- The rod on which a four-rotor body hangs and tilts. Datum: the rod's middle; x along it.
- Spindle: a 6 mm bore holds the rod from x = −25 to 22.5, where it is bonded in, with one M6 set screw from the side at 15.5. From −25 to −48 its bore is 7 mm, and the rod must not touch it.
- Body: two clamps with 6 mm blind bores. They open at x = ±102 and their floors, which the rod's ends must meet, are at ±126. Each has two M5 set screws from below, at ±111 and ±119.
- The clamps slide on after the spindle, and must come off again.
- Loads: 15 N m bending the rod up and down, shared by its two sides, or 15 N m of twist.
- Dry room, in view. Sixty a year.

Strength decides the steel. Each side carries up to 7.5 N m where it leaves the spindle: 7,500 / 21 = 357 MPa. Common stainless bar yields below that, and annealed 420 close to it. Hardened 420 has a wide margin and still resists rust.

The rod is turned to length, its flats are milled, and it is then hardened and ground to 5.98 mm, which slides into the 6 mm bores. At 252 mm long it ends on both clamp floors, so the rod itself sets their spacing.

Set screws bite on flats 0.5 mm deep. Any burr stays below the round surface, and the clamps slide off again. The end flats are 14 mm long to take both M5 screws, and they start 6 mm inside the clamps, away from the free length. The spindle's flat is turned 90° to the side of the rod, where up-and-down bending strains it least.

The part in build123d (millimetres):

```python
"""Frame rod. It lies along z, which is the brief's x; +x is down and +y is the side of the spindle's set screw."""

from build123d import *

EDGE = 0.5
SLIP_FIT, FLAT = 0.02, 0.5  # play of a sliding seat; depth of a set screw's flat
FINGER_X = 16.5
ROD_D = 6
BODY_SHIFT = 1  # the rod's middle lies so far to the right of the spindle's zero, from which FINGER_X, the place of its set screw, is measured
CLAMP_X = 116
CLAMP_L = 28
CLAMP_SEAT, CLAMP_SET_X, CLAMP_FLAT_L, SPINDLE_FLAT_L = 24, (-5, 3), 14, 6  # the rod ends on the floors of the clamps' seats
ROD_L = 2 * (CLAMP_X - CLAMP_L / 2 + CLAMP_SEAT)
ROD_FLATS = [(side * (CLAMP_X + sum(CLAMP_SET_X) / 2), CLAMP_FLAT_L) for side in (-1, 1)]  # middle, length

with BuildPart() as rod:
    Cylinder((ROD_D - SLIP_FIT) / 2, ROD_L)
    chamfer(rod.edges().filter_by(GeomType.CIRCLE), EDGE)
    for middle, length in ROD_FLATS:
        with Locations((ROD_D / 2, 0, middle)):
            Box(2 * FLAT, ROD_D, length, mode=Mode.SUBTRACT)
    with Locations((0, ROD_D / 2, FINGER_X - BODY_SHIFT)):
        Box(ROD_D, 2 * FLAT, SPINDLE_FLAT_L, mode=Mode.SUBTRACT)  # at the side, where bending strains the rod least

result = rod.part
```
